This piston makes the pressure in a motorcycle's hand brake pump. Distances run from its rear face at rest towards the closed end.

- Bore: 19.05 mm, honed bare aluminium. Forward stop at 35; stroke 10.
- Rear stop: washer at 0, 1 mm thick, hole 12, with a 1 mm circlip behind it.
- Ports: supply, 2 mm, centred at 18; relief, 0.5 mm, at 23.25. The front cup's lip rests 0.5 to 1 mm short of the relief port.
- Two rubber cups: 11.9 inside, 3.6 long, lips forward.
- Rod: 7.8 mm ball centred at 1.8, kept by a DIN 7993 B8 ring (0.8 wire).
- Spring: 8.4 outside, 27 long at rest, ending on the stop, round a 5.8 mm pin that stands 16 mm from it.

The rod pushes with 1,530 N at up to 5.6 degrees. Proof pressure is 100 bar. On a quick return, fluid must get from the supply port past the front cup. DOT 4, -40 to 120 °C; 20,000 a year.

Stop and stroke fix the length at 35 - 10 = 25 mm. Turned 6061-T6 is light, and hard anodising lets it slide on bare aluminium.

The tilted rod pushes sideways with 1,530 × sin 5.6° = 150 N. Two lands of 18.97 mm, spread over the rear 7.5 mm, take it; the rearmost lies round the ball's centre. The head is 18.85 mm: its 0.1 mm gap a side passes refill fluid yet backs the cup all round.

Grooves 12.5 mm in diameter and 3.8 mm wide give each cup 0.2 mm of float. The front one starts at 18.7, which puts the lip at 22.3, 0.7 mm short of the relief port. A waist from 7.5 to 17.5 overlaps the supply port throughout the stroke.

The spring's pocket is 9 mm across and 17 mm deep, leaving 2.3 mm of metal before the ball's seat. A 2 mm hub lengthens that seat, passes through the washer and holds the ring's groove.

The part in FreeCAD (millimetres):

```python
"""Piston."""

import FreeCAD as App
import Part
from FreeCAD import Vector

PISTON_D, PISTON_L, PISTON_GROOVE_D, PISTON_GROOVE_W = 18.97, 25, 12.5, 3.8
CUP_SEATS, WAIST, WAIST_D, PISTON_NOSE_D = (2.5, 18.7), (7.5, 17.5), 15, 14.5  # the waist lies under the supply port for the whole stroke
PISTON_HEAD_D = 18.85  # the head backs the primary cup all round; on a quick return fluid passes its rim and the cup's lip
SPRING_POCKET_D, SPRING_POCKET, BALL_SEAT_R, BALL_Z = 9, 17, 4, 1.8  # the ball's centre lies inside the seat
HUB_D, HUB_L, HUB_CHAMFER = 11, 2, 0.3  # lengthens the seat, to take the ring that keeps the ball
SNAP_GROOVE_D = 8.8
SNAP_SLOT = 0.9
ROD_BALL_R = 3.9


def turned(*profile):
    """A round solid about z from its (radius, z) outline."""
    points = [Vector(r, 0, z) for r, z in profile]
    face = Part.Face(Part.makePolygon(points + points[:1]))
    return face.revolve(Vector(0, 0, 0), Vector(0, 0, 1), 360)


land, head, root, nose = PISTON_D / 2, PISTON_HEAD_D / 2, PISTON_GROOVE_D / 2, PISTON_NOSE_D / 2
hub, (rear, front) = HUB_D / 2, CUP_SEATS
piston = turned(
    (0, -HUB_L), (hub - HUB_CHAMFER, -HUB_L), (hub, HUB_CHAMFER - HUB_L), (hub, 0),
    (land - 0.4, 0), (land, 0.4), (land, rear), (root, rear), (root, rear + PISTON_GROOVE_W), (land, rear + PISTON_GROOVE_W),
    (land, WAIST[0]), (WAIST_D / 2, WAIST[0]), (WAIST_D / 2, WAIST[1]), (head, WAIST[1]), (head, front), (root, front),
    (root, front + PISTON_GROOVE_W), (nose, front + PISTON_GROOVE_W), (nose, PISTON_L - 1), (nose - 0.6, PISTON_L), (0, PISTON_L))

seat = Vector(0, 0, BALL_Z + ROD_BALL_R - BALL_SEAT_R)
piston = piston.cut(Part.makeSphere(BALL_SEAT_R, seat, Vector(0, 0, 1), 0, 90, 360))
piston = piston.cut(Part.makeCylinder(BALL_SEAT_R, BALL_Z + HUB_L, seat, Vector(0, 0, -1)))

# far enough behind the ball for the squeezed ring to reach it
piston = piston.cut(Part.makeCylinder(SNAP_GROOVE_D / 2, SNAP_SLOT, Vector(0, 0, -SNAP_SLOT)))

piston = piston.cut(
    Part.makeCylinder(SPRING_POCKET_D / 2, SPRING_POCKET, Vector(0, 0, PISTON_L - SPRING_POCKET)))

result = piston
Part.show(result)
```
